This part closes the front of a small drive and holds the front ends of two lever pivots. 100,000 a year; indoor use, greased, with soft cloth in front.

Datum: the crank's axis, x sideways, y up, z to the rear, with z = 0 midway along the lever hubs. The part sits on a plate face at z = 4.6, about 33 mm wide and reaching from y = -14 to 29. Three 2 mm screws enter at (±8.5, -10.4) and (0, 24.6). Two 3.6 mm dowels at (±4.85, 10.37) stand 2.8 mm out of the plate.

The pivot pins, 2 mm across, are at (±8, 1) and end at z = -4.8. A stalled wing puts up to 30 N on this end of either pin. The hubs are 5 mm across and 6 mm long. Their arms, 6 mm wide and up to 2.3 mm thick, leave sideways and swing 25° up and 11° down. The crank pin reaches z = -3.3. A tongue 4.8 mm wide runs inward from each hub to this pin, and sweeps from y = -6 to 5.4.

The pins need support in front of the levers, so the cover is a box on a flange. It is injection moulded in ABS. The flange is 1.4 mm thick, takes the three screws, and has 3.7 mm holes for the dowels, which bring the pin seats into line.

The box is 28 mm wide and 16 mm high at its base, with 1.3 mm walls. Inside, two 4.5 mm bosses stop 0.15 mm short of the hubs. Their blind 2.1 mm bores take 1.65 mm of each pin, of which 1.15 mm bears between the chamfers: 30 / (2 × 1.15) = 13 MPa. A pin that is 0.5 mm short bears on only 0.65 mm: 30 / (2 × 0.65) = 23 MPa, still well under the 40 MPa or so at which ABS yields. The bores are 0.6 mm deeper than the pins reach, so a long pin doesn't lift the cover.

Each side has a window from y = -2.5 to 6.1. At the box's side an arm sweeps from about -1.3 to 5. The windows open toward the flange and the walls have 3° of draft, so the core forms them without a slide.

The part in CadQuery (millimetres):

```python
"""Front cover. A box over the levers, with a window at each side, on a flange"""

import math
import cadquery as cq

WALL, DRAFT, PLAY = 1.3, 0.6, 0.15
ROOT_R = 0.4
HALF, FLOOR, BLOCK_TOP, BLOCK_R = 16, -13.6, 9, 5
HUMP_TOP = 29.2
SCREW_HOLE = 2.2
BOSS_D = 4.5
MODULE = 0.5
STAGES = ((9, 30), (9, 30), (10, 36))
MESH_IN = 0.05  # the dowels stand in line with the drive's gear axles, which are this much closer together than the sum of the gears' pitch radii
CENTRES = [MODULE * sum(stage) / 2 - MESH_IN for stage in STAGES]
GEAR_X = CENTRES[1] / 2
GEAR_Y = math.sqrt(CENTRES[2] ** 2 - GEAR_X ** 2)
FIRST_AT, SECOND_AT = (-GEAR_X, GEAR_Y), (GEAR_X, GEAR_Y)
RUN = 0.1
PIN_ROOM = 0.6  # the free seats are this much deeper than their pins, whose length strays by up to 0.5
PIVOT_X = 8
PIN = 2
PIVOT_L = 10
PIVOT_END = 5.2
PIVOT_Y = 1  # the pivots stand above the crank, so that the levers swing 25 degrees up and 11 down
PIVOTS = [(PIVOT_X, PIVOT_Y), (-PIVOT_X, PIVOT_Y)]
HUB_L = 6
PLATE = (4.6, 6)
FLANGE_T = 1.4
FRONT_SCREWS = [(-8.5, -10.4), (8.5, -10.4), (0, 24.6)]
DOWEL_D = 3.6
COVER_HALF, COVER_HIGH, COVER_FRONT, COVER_DRAFT, LEVER_WINDOW = 14, 8, -6.7, 3, (-2.5, 6.1)

COVER_FLANGE = [
    (HALF - 0.5, FLOOR),
    (HALF - 0.5, BLOCK_TOP),
    (3, HUMP_TOP - 1),
    (-3, HUMP_TOP - 1),
    (0.5 - HALF, BLOCK_TOP),
    (0.5 - HALF, FLOOR),
]


def bore(at, d, start, end, lead_in=0.3):
    """A hole with a chamfered mouth at start."""
    r, depth = d / 2, start - end
    return (
        cq.Workplane("XZ", origin=(*at, start))
        .polyline([(0, 0), (r + lead_in, 0), (r, -lead_in), (r, -depth), (0, -depth)])
        .close()
        .revolve(360, (0, 0), (0, 1))
    )


def lever_box(inset=0.0):
    """The front cover's box; with inset, its hollow."""
    section = (
        cq.Sketch()
        .rect(2 * (COVER_HALF - inset), 2 * (COVER_HIGH - inset))
        .vertices()
        .fillet(3 - inset)
        .reset()
    )
    return (
        cq.Workplane("XY", origin=(0, 0, PLATE[0]))
        .placeSketch(section)
        .extrude(COVER_FRONT + inset - PLATE[0], taper=COVER_DRAFT)
        .faces("<Z")
        .edges()
        .fillet(ROOT_R)
    )


flange_outline = (
    cq.Sketch()
    .polygon([*COVER_FLANGE, COVER_FLANGE[0]])
    .vertices("<<Y[1]")
    .fillet(6)
    .reset()
    .vertices("<Y")
    .fillet(BLOCK_R)
    .reset()
    .vertices(">Y")
    .fillet(3)
    .reset()
)
flange = (
    cq.Workplane("XY", origin=(0, 0, PLATE[0]))
    .placeSketch(flange_outline)
    .extrude(-FLANGE_T, taper=DRAFT)
)

lever_windows = (
    cq.Workplane("XY", origin=(0, sum(LEVER_WINDOW) / 2, PLATE[0]))
    .rect(3 * HALF, LEVER_WINDOW[1] - LEVER_WINDOW[0])
    .extrude(-HUB_L / 2 - 1 - PLATE[0], taper=COVER_DRAFT)
)

floor = COVER_FRONT + WALL
bosses = (
    cq.Workplane("XY", origin=(0, 0, floor))
    .pushPoints(PIVOTS)
    .circle(BOSS_D / 2)
    .extrude(-HUB_L / 2 - PLAY - floor, taper=DRAFT)
)

screw_holes = (
    cq.Workplane("XY", origin=(0, 0, PLATE[0]))
    .pushPoints(FRONT_SCREWS)
    .circle(SCREW_HOLE / 2)
    .extrude(-FLANGE_T)
)

part = (
    flange.union(lever_box())
    .cut(lever_box(WALL))
    .cut(lever_windows)
    .union(bosses)
    .cut(screw_holes)
)

# Holes for the gear plate's dowels, and blind seats for the pivot pins.
for at in (FIRST_AT, SECOND_AT):
    part = part.cut(bore(at, DOWEL_D + RUN, PLATE[0], PLATE[0] - FLANGE_T))
for at in PIVOTS:
    part = part.cut(bore(at, PIN + RUN, -HUB_L / 2 - PLAY, PIVOT_END - PIVOT_L - PIN_ROOM))

result = part
```
